- Carries two circuit boards on a model truck's deck, behind the seats; indoors.
- Datum: midway between two 3 mm dowels in the deck at (±29.5, 0), which stand 2.8 to 3 proud; x left, y aft, z up from the deck, mm.
- Deck pilots for 2 x 8 screws: (30, 15) and (−23, 15).
- Receiver board 30 x 29, centre (−23, 12), holes (−35, 0.5) and (−11, 23.5).
- Lamp board 18 x 29, centre (30, 12), holes (35.5, 1) and (24.5, 23).
- Both are 1.6 thick, with undersides at z 7, solder pins up to 1.6 below, and 2 x 6 screws.
- Leads rise through a deck opening, x −12 to 18, from y 15 aft.
- Walls at y −6.8, y 36 and x ±43.
- Plugs are pressed on from above by thumb.
- 150 a year.

A flat plate with posts is the simplest print: PETG, plate on the bed, posts up, no support. It is 2.4 mm thick and 78.5 x 32 mm, inside the walls all round. A notch from x −6 to 20 opens its rear edge, so leads come up between the boards.

Screw posts are 5 mm across and reach z 7. That gives room for a 5.6 mm pilot, and the 6 mm screws bite 4.4 mm. It also leaves 4.6 mm over the plate, enough for the solder pins and for the heads of the tray's own screws.

Blind bosses with 3.2 mm holes cover the dowels, which place the tray before it is screwed down.

Each board is screwed down at two opposite corners. Slim rests stand near its other two, so it doesn't tip when plugs are pressed in.

The part in build123d (millimetres):

```python
"""Tray. The brief's datum, midway between the dowels on the deck, is at (0, 66, 48.5) here; the axes point the same ways."""

from build123d import *

SIDES = (1, -1)
UP = (0, 0, 1)
DOWN = (0, 0, -1)
ADD = Mode.ADD
CUT = Mode.SUBTRACT
FOOT = (Align.CENTER, Align.CENTER, Align.MIN)
PUSH = 0.2
LEAD = 0.4
PILOT = 1.6
CLEAR = 2.4
BOSS = 5.6
PILOT_DEPTH = 7
THIN = 1.2
DOWEL = (3, 6)
DECK = 48.5
BOARD_Z = DECK + 7
TRAY_T = 2.4
TRAY_SCREWS = [(30, 81), (-23, 81)]
TRAY_DOWELS = [(s * 29.5, 66) for s in SIDES]
RECEIVER_AT = (-23, 78)
RECEIVER_HOLES = [(-12, -11.5), (12, 11.5)]
HUB_AT = (30, 78)
HUB_HOLES = [(5.5, -11), (-5.5, 11)]


def facing(at, way):
    return Plane(origin=at, z_dir=way).location


def boss(at, way, d, length):
    with Locations(facing(at, way)):
        Cylinder(d / 2, length, align=FOOT)


def hole(at, way, d, depth, lead=0.0):
    with Locations(facing(at, way)):
        Cylinder(d / 2, depth, align=FOOT, mode=CUT)
        if lead:
            Cone(d / 2 + lead, d / 2, lead, align=FOOT, mode=CUT)


def pilot(at, way, depth=PILOT_DEPTH):
    hole(at, way, PILOT, depth, 0.3)


def dowel_seat(x, y, way):
    """A boss with a blind hole for half of a dowel that stands in the deck's face."""
    depth = DOWEL[1] / 2 + PUSH
    boss((x, y, DECK), way, BOSS, depth + THIN)
    hole((x, y, DECK), way, DOWEL[0] + PUSH, depth, LEAD)


def outline(points, radii=None):
    """A closed outline; radii rounds corners, by their index."""
    with BuildSketch() as sketch:
        Polygon(*points, align=None)
        for k, radius in (radii or {}).items():
            fillet(sketch.vertices().sort_by_distance((*points[k], 0))[0], radius)
    return sketch.sketch


def rectangle(u0, u1, v0, v1, radius=0):
    return outline([(u0, v0), (u1, v0), (u1, v1), (u0, v1)], dict.fromkeys(range(4), radius) if radius else None)


def along_z(sketch, z0, z1, mode=ADD):
    """Extrudes a plan, drawn in (x, y)."""
    return extrude(Plane.XY.offset(z0) * sketch, z1 - z0, dir=UP, mode=mode)


top = DECK + TRAY_T
with BuildPart() as tray:
    along_z(rectangle(-39, 39.5, 62, 94, 2), DECK, top)
    along_z(rectangle(-6, 20, 71, 100, 2), DECK, top, CUT)  # leads come up here
    for (x, y), holes in ((RECEIVER_AT, RECEIVER_HOLES), (HUB_AT, HUB_HOLES)):
        for u, v in holes:
            boss((x + u, y + v, DECK), UP, 5, BOARD_Z - DECK)
            pilot((x + u, y + v, BOARD_Z), DOWN, 5.6)
        for u, v in holes:  # rests under the other two corners
            boss((x - 1.15 * u, y + 1.13 * v, DECK), UP, 2.4, BOARD_Z - DECK)
    for x, y in TRAY_SCREWS:
        hole((x, y, top), DOWN, CLEAR, TRAY_T)
    for x, y in TRAY_DOWELS:
        dowel_seat(x, y, UP)

result = tray.part
```
